Where a drone's sprung leg meets its skid, two 10 mm tubes join at a right angle, the steel leg ending just above the aluminium skid, which runs on to both sides. In a 100 mm drop with payload each of the four joints takes roughly 300 N along the leg; they also touch the ground first, on grass and asphalt, in wet and dry. The skid is pushed through lengthwise during assembly, after the joints are on the legs, and 80 joints a year are needed.

A joint this light can be a sintered PA12 sleeve, bonded to both tubes. The skid runs through a 32 mm long barrel with a 10.4 mm bore, which lets it slide in and leaves 0.2 mm all round for adhesive. The leg enters a socket 19.5 mm deep, with a 0.5 mm lead-in.

Between the leg's end and the skid stays a floor of 1.3 mm. If the leg, a tube with 0.8 mm of wall, pressed there with all 300 N, its 23 mm² would load the nylon with 13 MPa; the bond round the socket takes part of that.

The barrel is 15 mm across, so 2.3 mm of nylon lies under the skid and takes the wear from the ground. Gussets 3 mm thick brace the socket along the skid, where a sliding landing bends it. The barrel's ends are chamfered by 1 mm.

The model, in build123d:

```python
"""Skid tee."""

from build123d import *

FIT = 0.2
LEAD_IN = 0.5
TUBE_D = 10
TEE_D = 15
TEE_L = 32
TEE_FLOOR = 6.5
TEE_H = 26
LOW = (Align.CENTER, Align.CENTER, Align.MIN)

with BuildPart() as tee:
    Cylinder(TEE_D / 2, TEE_L, rotation=(90, 0, 0))
    chamfer(tee.edges().filter_by(GeomType.CIRCLE), 1)
    Cylinder(TEE_D / 2 - 0.3, TEE_H, align=LOW)
    with BuildSketch(Plane.YZ):  # gussets
        Polygon((2 - TEE_L / 2, 6), (TEE_L / 2 - 2, 6), (6, TEE_H - 6), (-6, TEE_H - 6), align=None)
    extrude(amount=1.5, both=True)
    Cylinder(TUBE_D / 2 + FIT, TEE_L, rotation=(90, 0, 0), mode=Mode.SUBTRACT)
    with Locations((0, 0, TEE_H)):
        CounterSinkHole(TUBE_D / 2 + FIT, TUBE_D / 2 + FIT + LEAD_IN, TEE_H - TEE_FLOOR, 90)

result = tee.part
```
